- Carries torque from a pinion to an axle gear in the open, flooded gearbox of a pool cleaner.
- Runs on a fixed stub of glass-filled plastic, 10 mm across at the root and 9.8 mm at the tip. Datum: the stub's shoulder, 13.8 mm across.
- Pinion: 16 teeth, centre 44 mm away. Axle gear: 28 teeth, centre 56 mm away. Both are module 2, 20 degrees, with teeth from 0.3 to 8.3 mm above the shoulder.
- Seen from the stub, the two centres lie 157.6 degrees apart.
- The cover's inner face is 9.3 mm above the shoulder; its wall leaves a radius of 31 mm.
- Tooth force: 94 N rated, 188 N peak, in both directions, at 63 rpm.
- Pool water is the only lubricant.
- Yearly need: 40,000.

The centre distances fix the size: 44 - 16 = 28 mm pitch radius, so 28 teeth. The gear is moulded in acetal, which slides on the plastic stub with water alone.

An idler's teeth are bent one way by the pinion and the other way by the axle gear in every turn. At the peak that is 188/(8 × 2 × 0.35) = 34 MPa each way, which the 8 mm width keeps within acetal's reach only if the roots are rounded. In sharp corners the stress would climb well above this figure and cracks would start, so each root corner has a radius of 0.5 mm. This holds the rise to about 1.5 times: 34 × 1.5 = 51 MPa at peak and half that in normal running, against acetal's yield of 65 MPa and its fatigue limit of about 30 MPa. The rounding ends 0.4 mm above the root; the mating tips stay 0.5 mm off the root, and so clear it.

The two tooth forces nearly add up on the stub, to just under 400 N. Over a bore of 10 x 8 mm this is 5 MPa at peak and half that in normal running. The bore is 10.3 mm, which leaves play on the stub.

Recesses 2.5 mm deep on both faces leave a 3 mm web in the middle. Walls are then even, and the gear shrinks alike on both sides and stays flat.

CAD program (FreeCAD, mm):

```python
"""Idler gear. z = 0 is its inner face, 0.3 mm above the stub's shoulder."""

import math
import FreeCAD as App
import Part
from FreeCAD import Vector

WALL = 2.5
MODULE = 2
THINNING = 0.15
GEAR_W = 8
IDLER_TEETH = 28
ROOT_R = 0.5  # the teeth are bent both ways, and would crack from sharp roots


def polar(r, angle):
    return Vector(r * math.cos(math.radians(angle)), r * math.sin(math.radians(angle)), 0)


def gear_plan(teeth):
    """Involute teeth of 20 degrees, the first on +x."""
    r = MODULE * teeth / 2
    base, root, tip = r * math.cos(math.radians(20)), r - 1.25 * MODULE, r + MODULE

    def involute(rho):
        a = math.acos(min(base / rho, 1))
        return math.tan(a) - a

    def half(rho):
        return math.degrees((math.pi * MODULE / 2 - THINNING) / (2 * r) + involute(r) - involute(rho))

    def at(rho, side, k):
        return polar(rho, 360 * k / teeth + side * (half(rho) + 8 / r * (rho == root)))

    flank, edges = (max(base, root + 0.3), r, tip), []
    for k in range(teeth):
        edges += [
            Part.makeLine(at(root, -1, k), at(flank[0], -1, k)),
            Part.Arc(*[at(rho, -1, k) for rho in flank]).toShape(),
            Part.makeLine(at(tip, -1, k), at(tip, 1, k)),
            Part.Arc(*[at(rho, 1, k) for rho in flank[::-1]]).toShape(),
            Part.makeLine(at(flank[0], 1, k), at(root, 1, k)),
            Part.makeLine(at(root, 1, k), at(root, -1, (k + 1) % teeth)),
        ]
    return Part.Face(Part.Wire(edges))


def gear_recess(teeth, z0, z1):
    rim = MODULE * teeth / 2 - 1.25 * MODULE - 2.3
    start, way, depth = Vector(0, 0, z0), Vector(0, 0, math.copysign(1, z1 - z0)), abs(z1 - z0)
    return Part.makeCone(rim, rim - 0.2, depth, start, way).cut(Part.makeCone(8.2, 8.35, depth, start, way))


gear = gear_plan(IDLER_TEETH).extrude(Vector(0, 0, GEAR_W))
upright = [e for e in gear.Edges if e.BoundBox.ZLength > GEAR_W / 2]
upright.sort(key=lambda e: math.hypot(e.CenterOfMass.x, e.CenterOfMass.y))
gear = gear.makeFillet(ROOT_R, upright[:2 * IDLER_TEETH])  # the root corners lie nearest to the axis
gear = gear.cut(gear_recess(IDLER_TEETH, GEAR_W, GEAR_W - WALL))
gear = gear.cut(gear_recess(IDLER_TEETH, 0, WALL))
gear = gear.cut(Part.makeCylinder(5.15, GEAR_W))

result = gear
Part.show(result)
```
